Design the thumb button of an adjustable pipette: the thumb presses it with up to 30 N, and two fingers turn it to set the volume, at about 25 N mm. It goes on the plastic head of the plunger stem. Taking the head's top face as datum, the head is Ø13 mm and 5.8 mm tall, hollow to Ø9 mm at the top, with a groove of Ø12.3 mm from 3.7 to 4.2 mm down. A slot 1.5 mm wide and 2.2 mm deep crosses the top. At full press, the handle's surface lies 5.9 mm below the datum at 9 mm from the axis, and a raised edge stands 9.7 mm from the axis. Gloved hands use it, and it is wiped with 70% ethanol. Yearly need: 50,000, fitted by hand push.

Thumb force should go straight down, so the socket's ceiling, 5.5 mm deep, rests on the head's top face. The rim then ends 0.4 mm above the handle at full press. At Ø18.2 the button clears the raised edge by 0.6 mm.

Torque passes through a rib, 1.4 mm thick and 2 mm deep, in the head's slot. It bears at about 5 mm radius on both sides, so 25 N mm makes 2.5 N a side. Eight flats, 17.1 mm across, give gloved fingers a hold.

A bead standing 0.31 mm into the socket snaps into the groove. Passing the head it stretches by up to 0.31/6.2 = 5%, which suits PP better than a stiffer plastic. The same give lets the bead strip off the mould's core, so a plain two-plate tool is enough.

CAD program (OpenSCAD, mm):

```openscad
// Button. z = 0 is its lower rim; the datum, the head's top face, lies at z = 5.5 (ceiling).

$fn = 96;

STEM_H = 102.5;
STEM_L = 32;
HEAD_D = 13;
BUTTON_D = 18.2;
BUTTON_AF = 17.1;
BUTTON_L = 7.8;
BUTTON_H = 129;
BUTTON_BEAD = 0.31;
RIB_T = 1.4;

r = BUTTON_D / 2;
socket = HEAD_D / 2;
ceiling = STEM_H + STEM_L - BUTTON_H;
eps = 0.01;

// points on an arc about c, from angle a0 to a1
function arc(c, radius, a0, a1, n = 16) =
    [for (i = [0 : n]) let (a = a0 + (a1 - a0) * i / n) c + radius * [cos(a), sin(a)]];

// domed button with a rounded shoulder
module body() {
    shoulder = 1.7;
    foot = [r, 0.3];
    rim = [r - 0.12, BUTTON_L - 0.9];

    // the dome is level at radius 2 and runs through the rim
    drop = BUTTON_L - rim.y;
    dome_r = (pow(rim.x - 2, 2) + drop * drop) / (2 * drop);
    dome_c = [2, BUTTON_L - dome_r];

    // the shoulder touches the side and the dome
    side = (rim - foot) / norm(rim - foot);
    out = [side.y, -side.x];
    q = rim - shoulder * out - dome_c;
    along = q * side;
    back = along - sqrt(along * along - q * q + pow(dome_r - shoulder, 2));
    shoulder_c = dome_c + q - back * side;
    side_a = atan2(out.y, out.x);
    dome_a = atan2(shoulder_c.y - dome_c.y, shoulder_c.x - dome_c.x);

    rotate_extrude()
        polygon(concat(
            [[0, BUTTON_L], [0, 0], [r - 0.3, 0], foot],
            arc(shoulder_c, shoulder, side_a, dome_a),
            [for (i = [1 : 16])
                let (a = dome_a + (90 - dome_a) * i / 16)
                dome_c + dome_r * [cos(a), sin(a)]]
        ));
}

// eight grip flats
module grip() {
    height = BUTTON_L + 1;
    taper = 1;
    cylinder(h = height,
             r1 = BUTTON_AF / 2 / cos(22.5),
             r2 = (BUTTON_AF / 2 - height * tan(taper)) / cos(22.5),
             $fn = 8);
}

// socket with a snap bead
module socket_cut() {
    corner = 0.4;
    draft = atan2(0.06, ceiling - 2);
    corner_c = [socket - 0.06 + corner * tan(draft) - corner / cos(draft), ceiling - corner];

    rotate_extrude()
        polygon(concat(
            [[0, -eps], [socket + 0.05, -eps], [socket + 0.05, 0], [socket, 0.6],
             [socket - BUTTON_BEAD, 1.4], [socket - BUTTON_BEAD, 1.8], [socket, 2]],
            arc(corner_c, corner, draft, 90),
            [[0, ceiling]]
        ));
}

// driving rib
module rib() {
    translate([-(HEAD_D - 2) / 2, -RIB_T / 2, ceiling - 2])
        cube([HEAD_D - 2, RIB_T, 2 + eps]);
}

union() {
    difference() {
        intersection() {
            body();
            grip();
        }
        socket_cut();
    }
    rib();
}
```
